- Carries the tread of a walk-through air shower across its passage. Eight of them lie under the tread, 160 mm apart.
- Datum: middle of the passage, at the tread's underside.
- Above: the tread, a 2 mm sheet, lies on the bearer over the whole span and is stitch-welded to it.
- At each end: the upright wall of a hollow base tray, 440 mm from the middle. It is flat from 2.2 mm below the datum downward.
- Below: the building's floor, 53 mm or more under the datum.
- Load: two people, 200 kg together. Assume that both stand over the middle of one bearer, so 1962 N.
- Hands reach under the base when it is carried.
- Indoors at 5 to 35 °C; the shower is wiped with 70% isopropanol.
- 2400 a year.

Both people over one bearer bend it with 1962 x 880 / 4 = 432 N·m, and only 53 mm of height is free. I use all of it: a channel with an upright web 53 mm high and flanges 30 mm wide, one under the tread and one at the bottom, where the metal works hardest.

In 1.2 mm sheet its section modulus is about 2240 mm³, so the stress is 193 MPa. 304 yields at 205 or more. In 1.0 mm it would reach about 228, so the thinner gauge is out. The welds to the tread keep the channel from twisting under a load beside its web; what the tread adds to the bending strength isn't counted.

At 2400 a year a press die isn't worth its cost. The bearer is cut by laser and folded on the brake, four bends in all. The two end bends make tabs that lie flat on the trays' walls and give a weld its length there. The corners stay open, so no bend runs into another. The flanges' long cut edges are brushed to a 0.2 mm chamfer for the hands that carry the base.

The part in build123d (millimetres):

```python
"""Floor bearer, drawn lying on its web's back, z = 0: x runs across the passage, y down and z along the passage. The tread's underside is y = -26.5."""

from build123d import *

WIDTH = 1440
POST_W = 280
BASE_H = 55
PAN_R = 2
EDGE_BREAK = 0.2  # on cut edges that a hand meets
CORNER_GAP = 0.2
PLINTH_T = 1.2
FLOOR_T = 2
SEAM = 15
SIDE_X = WIDTH / 2
JAMB_X = SIDE_X - POST_W
BEARER_W, BEARER_H = 30, BASE_H - FLOOR_T
UP = (Align.CENTER, Align.CENTER, Align.MIN)


def folded(points, t, r=None):
    """Section of a folded or spun sheet. The points run along one face, the metal lies to their left; r is the inside radius."""
    face = [Vector(p) for p in points]
    ways = [(b - a).normalized() for a, b in zip(face, face[1:])]
    lefts = [Vector(-w.Y, w.X) for w in ways]
    back = [p + (a + b) * (t / (1 + a.dot(b))) for p, a, b in zip(face, lefts[:1] + lefts, lefts + lefts[-1:])]
    with BuildSketch() as section:
        Polygon(*face, *back[::-1], align=None)
        for k in range(1, len(face) - 1):
            outer, inner = (face[k], back[k]) if ways[k - 1].cross(ways[k]).Z > 0 else (back[k], face[k])
            fillet(section.vertices().sort_by_distance(inner)[0], r or t)
            fillet(section.vertices().sort_by_distance(outer)[0], (r or t) + t)
    return section.sketch


def pan(length, width, depth, t, lips=(0, 0), closed=True, r=PAN_R, gap=CORNER_GAP):
    """A floor on z = 0 with four walls folded up, and lips folded in along x or along y. In a closed corner one wall laps the other's edge."""
    bend = r + t
    with BuildPart() as part:
        Box(length - 2 * bend, width - 2 * bend, t, align=UP)
        for turn, run, reach, lip, other_lip in ((0, length, width / 2, *lips), (90, width, length / 2, *lips[::-1])):
            lapped = run < 2 * reach
            with BuildPart(mode=Mode.PRIVATE) as wall:
                top = depth - bend if lip else depth
                extrude(Plane.YZ * folded([(reach - bend - t, 0), (reach, 0), (reach, top)], t, r), run / 2 - bend, both=True)
                if closed:
                    with Locations((0, reach - t / 2, bend)):
                        Box(run - (2 * (t + gap) if lapped else 0), t, (depth - bend if lapped and other_lip else top) - bend, align=UP)
                if lip:
                    extrude(Plane.YZ * folded([(reach, top - t), (reach, depth), (reach - lip, depth)], t, r), run / 2 - bend, both=True)
            with Locations(Rot(0, 0, turn), Rot(0, 0, turn + 180)):
                add(wall.part)
    return part.part


def break_edges(edges, size):
    """Brushed to a small chamfer; size 0 leaves them as the laser cuts them."""
    if size:
        chamfer(edges, size)


def cut_edges(part, t):
    """The long edges of a folded piece's cut faces, which are as wide as the sheet is thick."""
    narrow = part.faces().filter_by(GeomType.PLANE).filter_by(lambda f: 2 * f.area < t * f.outer_wire().length)
    return narrow.edges().filter_by(GeomType.LINE).filter_by(lambda e: e.length > SEAM)


edge = EDGE_BREAK

with BuildPart() as part:
    add(pan(2 * JAMB_X, BEARER_H, BEARER_W, PLINTH_T, closed=False))
    break_edges(cut_edges(part, PLINTH_T).filter_by(Axis.X), edge)

result = part.part
```
